Base plate of a 61 kg walking machine, used outdoors; 2 a year. Datum: nose centre, x aft, y right, z up from the underside.

It fits inside a 2.5 mm shell with outside corners (0, ±25), (259, ±300), (335, ±300), inside radius 3, and meets a rear wall at x = 330.

On top, M5 screws: bulkheads x 48, 185, 280, y ±53; end plates 280, 314, ±291.5; post 88, 111, 0; auger stand 257, −198 and −156; steering box (10.4, −20.2), (27.9, 37.2), (52.6, 32.7).
5 mm dowels: 59, 255, ±53; 269.5, 324.5, ±291.5; (37.7, −42), (18.5, 25.3).
Batteries, M4: 116, 259, ±116.5.
Hex key access: (70.5, 18.6).
Auger: 58 mm opening at (218, −186); three M3 on a 66 mm circle at 60°, 180°, 300°.

M3 screws enter the slanted edges 40, 190 and 340 from the nose corners at z = 3.7, and the rear edge at y ±80, ±200, z = 3. The auger pushes with 160 N.

Everything stands on this plate, and the shell and rear wall screw into its edges. Those edge threads settle the thickness. An M3 hole at z = 3.7 reaches up to 5.2, so it would break out of a 5 mm plate; 6 mm leaves 0.8 above it.

I choose stainless 304 because the paint is broken at every screw and dowel, and the machine works outdoors. The plate weighs about 5.8 kg, which I accept for a stiff base under the bearings.

The laser cuts the outline and the 58 mm opening. Screw holes are drilled with normal clearance, 5.5 for M5, so that the bulkheads can be lined up before they are tightened. The ten dowel holes are reamed to 4.98 through both pieces, lined up and clamped, and grip their pins in this plate; those in the bulkheads, end plates and steering box are then eased until they slip over the pins. The four corners in the shell's bends have a radius of 4, so they stay clear of them.

The part in build123d (millimetres):

```python
"""Floor."""

import cmath
from collections import namedtuple
from math import pi, radians, tan
from build123d import *

PRESS = 0.02
LENGTH = 335
WIDTH = 600
NOSE = 50
CORNER = 76
SHELL_T = 2.5
SHELL_R = 3
FLOOR_T = 6
REAR_T = 5
FLANK = complex(LENGTH - CORNER, (WIDTH - NOSE) / 2)
CHEEK_Y = 48
CHEEK_T = 10
CHEEK_FOOT_X = (48, 185, 280)
CHEEK_DOWEL_X = (59, 255)
END_T = 12
END_FOOT_X = (280, 314)
END_DOWEL_X = (269.5, 324.5)
END_Y = WIDTH / 2 - SHELL_T - END_T
END_SCREW_Y = END_Y + END_T / 2
FLANK_SCREWS, FLANK_SCREW_H, REAR_SCREWS_Y = (40, 190, 340), 3.7, (-200, -80, 80, 200)
LEVER_T = 8
KINGPIN_X = 20
POST_SCREWS_X = (88, 111)
STEER_SKEW = 15
BOX_SCREWS, BOX_DOWELS = ((22, -4), (-38, -2), (-40, 23)), ((36, 28), (-24, -8))  # from the kingpin: along the worm, toward it
NOSE_SCREW = 5
Gearing = namedtuple("Gearing", "wheel cap worm motor teeth centres face width hub square pocket back front")
LARGE = Gearing("Large worm wheel", "Large wheel cap", "Long worm", "Slewing motor", 40, 31.4, 12, 23, 20, 12, 54, 36, 24)
STEERING = LARGE._replace(wheel="Steering sector", cap="Steering cover", teeth=60, centres=44, pocket=80)
AUGER_AT = (218, -186)
COLLAR_BORE = 58
COLLAR_PCD = 66
COLLAR_ANGLES = (60, 180, 300)
GUIDE_BACK = 35
GUIDE_SCREWS = (-12, 30)
BATTERY = (131, 53, 52)
BATTERY_AT = (187.5, 116.5)
BATTERY_SCREWS = (-BATTERY[0] / 2 - 6, BATTERY[0] / 2 + 6)
X = Vector(1, 0, 0)
Z = Vector(0, 0, 1)
PITCH = {3: 0.5, 4: 0.7, 5: 0.8, 6: 1, 8: 1.25, 12: 1, 16: 1, 18: 1}
CLEARANCE = {3: 3.4, 4: 4.5, 5: 5.5, 6: 6.6}


def xy(point):
    return point.real, point.imag


def turn(angle):
    return cmath.rect(1, radians(angle))


def at(origin, z=Z, x=None):
    return Plane(origin, x_dir=x, z_dir=z).location


def spot(place, x=0, y=0, z=0):
    return (place * Pos(x, y, z)).position


def aim(place, direction):
    return spot(place, *direction) - place.position


def outline(*corners):
    """A polygon through corners (x, y) or (x, y, radius)."""
    with BuildSketch() as sketch:
        area = sum(a[0] * b[1] - a[1] * b[0] for a, b in zip(corners, corners[1:] + corners[:1]))
        Polygon(*[c[:2] for c in corners[:: 1 if area > 0 else -1]], align=None)
        for x, y, radius in (c for c in corners if len(c) == 3):
            fillet(sketch.vertices().sort_by_distance((x, y, 0))[0], radius)
    return sketch.sketch


def turned(*profile):
    """A solid of revolution about z from corners (diameter, z) or (diameter, z, chamfer)."""
    with BuildPart() as part:
        with BuildSketch(Plane.XZ) as section:
            add(outline(*[(c[0] / 2, c[1]) for c in profile]))
            for d, z, size in (c for c in profile if len(c) == 3):
                chamfer(section.vertices().sort_by_distance((d / 2, z, 0))[0], size)
        revolve(axis=Axis.Z)
    return part.part


Bore = namedtuple("Bore", "kind at along d depth through mouth")


def plain(point, along, d, depth, through=True, mouth=0):
    return Bore("drill", Vector(point), Vector(along).normalized(), d, depth, through, mouth)


def dowelled(point, along, d, depth, through=True):
    """Reamed under size, to grip a dowel."""
    return plain(point, along, d - PRESS, depth, through)._replace(kind="ream")


def tapped(point, along, d, depth, through=False):
    return plain(point, along, d, depth, through)._replace(kind="tap")


def drilled(blank, *bores, studs=()):
    """The blank with its holes. studs: outside threads (d, from z, to z) on the piece's axis."""
    with BuildPart() as part:
        add(blank)
        for b in bores:
            wall = [(b.mouth, 0), (b.d, (b.mouth - b.d) / 2)] if b.mouth else [(b.d, 0)]
            wall.append((b.d, b.depth))
            if b.kind == "tap" and not b.through:
                wall += [(b.d - PITCH[b.d], b.depth), (b.d - PITCH[b.d], b.depth + 2 * PITCH[b.d])]
            point = 0 if b.through or b.kind in ("flat", "bore") else wall[-1][0] / 2 / tan(radians(59))
            add(at(b.at, b.along) * turned((0, 0), *wall, (0, wall[-1][1] + point)), mode=Mode.SUBTRACT)
    piece = part.part
    piece.blank, piece.bores = blank, bores
    piece.threads = [thread(False, b.d, b.at, b.at + b.along * b.depth) for b in bores if b.kind == "tap"]
    piece.threads += [thread(True, d, Z * start, Z * end) for d, start, end in studs]
    return piece


def thread(male, d, start, end):
    return {"male": male, "d": d, "pitch": PITCH[d], "from": list(start), "to": list(end)}


def plate(sketch, t, *holes):
    """A flat blank with cut holes (x, y, d)."""
    with BuildPart() as part:
        with BuildSketch():
            add(sketch)
            for x, y, d in holes:
                with Locations((x, y)):
                    Circle(d / 2, mode=Mode.SUBTRACT)
        extrude(amount=t)
    return part.part


def plan(inset, rear, *radius):
    """The body's corners, from the left rear round the nose to the right rear."""
    slope = cmath.phase(FLANK)
    right = [(inset, NOSE / 2 - inset * tan(pi / 4 - slope / 2), *radius), (FLANK.real + inset * tan(slope / 2), WIDTH / 2 - inset, *radius), (rear, WIDTH / 2 - inset)]
    return [(c[0], -c[1], *c[2:]) for c in right[::-1]] + right


def on_flank(side, along, z):
    """A place on the outside of a slanted wall, measured from the nose: x runs aft along it, z out of it."""
    aft = Vector(FLANK.real, side * FLANK.imag).normalized()
    return at(Vector(0, side * NOSE / 2, z) + aft * along, Z.cross(aft) * side, aft)


def collar_screws():
    return [xy(COLLAR_PCD / 2 * turn(a)) for a in COLLAR_ANGLES]


def under_box(*points):
    """Points of the steering box, in the floor's plan."""
    return [xy(KINGPIN_X + complex(z, -x) * turn(-STEER_SKEW)) for x, z in points]


FLOOR_SCREWS = [
    *[(x, s * (CHEEK_Y + CHEEK_T / 2)) for s in (1, -1) for x in CHEEK_FOOT_X],
    *[(x, s * END_SCREW_Y) for s in (1, -1) for x in END_FOOT_X],
    *[(x, 0) for x in POST_SCREWS_X],
    *under_box(*BOX_SCREWS),
    *[(AUGER_AT[0] + GUIDE_BACK + LEVER_T / 2, AUGER_AT[1] + y) for y in GUIDE_SCREWS],
]
FLOOR_DOWELS = [(x, s * y) for s in (1, -1) for xs, y in ((CHEEK_DOWEL_X, CHEEK_Y + CHEEK_T / 2), (END_DOWEL_X, END_SCREW_Y)) for x in xs]

rear = LENGTH - REAR_T
blank = plate(outline(*plan(SHELL_T, rear, SHELL_R + 1)), FLOOR_T, (*AUGER_AT, COLLAR_BORE))
edges = [on_flank(s, along, FLANK_SCREW_H) for s in (1, -1) for along in FLANK_SCREWS]

result = drilled(
    blank,
    *[plain((x, y, FLOOR_T), -Z, CLEARANCE[5], FLOOR_T) for x, y in FLOOR_SCREWS],
    *[dowelled((x, y, FLOOR_T), -Z, 5, FLOOR_T) for x, y in FLOOR_DOWELS + under_box(*BOX_DOWELS)],
    *[plain((x, y, FLOOR_T), -Z, CLEARANCE[5], FLOOR_T) for x, y in under_box((NOSE_SCREW - STEERING.back, STEERING.centres))],
    *[plain((BATTERY_AT[0] + x, s * BATTERY_AT[1], FLOOR_T), -Z, CLEARANCE[4], FLOOR_T) for s in (1, -1) for x in BATTERY_SCREWS],
    *[plain((AUGER_AT[0] + x, AUGER_AT[1] + y, FLOOR_T), -Z, CLEARANCE[3], FLOOR_T) for x, y in collar_screws()],
    *[tapped(spot(e, z=-SHELL_T), aim(e, -Z), 3, 9) for e in edges],
    *[tapped((rear, y, FLOOR_T / 2), -X, 3, 7) for y in REAR_SCREWS_Y],
)
```
